Spray and grit must be kept off the head of a pivot screw on top of a drone's arm joint, and gloves and straps must not catch on it. The joint's flat top is an octagon 50 mm across flats, centred on the pivot, and a level neck 34 mm wide runs back from it; the screw head is 13 mm across and 5.5 mm high, and a rubber hull seal stands on the neck, its foot about 27 mm behind the pivot. Two 2.9 mm tapping screws come up through the joint, 20 mm to either side of the pivot, and reach 5.8 mm above its top. The part carries only handling knocks, outdoors from -15 to 50 °C, and 800 are needed a year.

At 800 a year a small open box suits injection moulding, because it leaves a plain two-part mould without slides. Glass-filled PA6 holds tapping screws and takes knocks.

The cap is an octagon 52 mm across flats, so it overhangs the joint's top by 1 mm and sheds water past the edge, except at the back, where it stands flat on the neck. Its back is cut straight at 23.5 mm, which leaves about 3.5 mm to the foot of the hull seal. It is 8 mm high with a 1.6 mm wall, so there is 0.9 mm over the screw head.

Two 5.4 mm bosses with 2.45 mm pilot holes take the screws from below, and the top stays closed. The pilots are 6.4 mm deep, 0.6 mm more than the screws reach. Sides draw at 1.5°, and the top edge is rounded by 1.2 mm.

The part in CadQuery (millimetres):

```python
"""Pivot cap."""

from math import radians, tan
import cadquery as cq

CAP_AF, CAP_BACK, CAP_H, CAP_WALL, CAP_DRAFT = 52, -23.5, 8, 1.6, 1.5
CAP_SCREW_Y = 20
CAP_BOSS = 5.4
CAP_PILOT = 2.45


def two(x, y):
    return [(x, y), (x, -y)]


def about_x(half):
    """The corners of a shape that is symmetric about X, from those on its +Y side."""
    return half + [(x, -y) for x, y in half[::-1]]


def octagon_corner(across):
    return across / 2, across / 2 * tan(radians(22.5))


def cap_outline(inset):
    a, b = octagon_corner(CAP_AF - 2 * inset)
    back = CAP_BACK + inset
    corners = about_x([(a, b), (b, a), (-b, a), (back, a + b + back)])
    return cq.Sketch().polygon(corners + corners[:1]).vertices().fillet(3 - inset).reset()


def cap_outside():
    return (
        cq.Workplane("XY")
        .placeSketch(cap_outline(0))
        .extrude(CAP_H, taper=CAP_DRAFT)
        .faces(">Z")
        .edges()
        .fillet(1.2)
    )


def screw_cones(bottom_radius, top_radius, height):
    cone = cq.Solid.makeCone(bottom_radius, top_radius, height)
    return (
        cq.Workplane("XY")
        .pushPoints(two(0, CAP_SCREW_Y))
        .eachpoint(lambda loc: cone.moved(loc))
    )


def cap_room():
    deep = CAP_H - CAP_WALL
    return (
        cq.Workplane("XY")
        .placeSketch(cap_outline(CAP_WALL))
        .extrude(deep, taper=CAP_DRAFT)
        .cut(screw_cones(CAP_BOSS / 2, CAP_BOSS / 2 + 0.15, deep))
        .faces(">Z")
        .edges()
        .fillet(0.5)
        .union(screw_cones(CAP_PILOT / 2 + 0.04, CAP_PILOT / 2 - 0.04, deep))
    )


result = cap_outside().cut(cap_room())
```
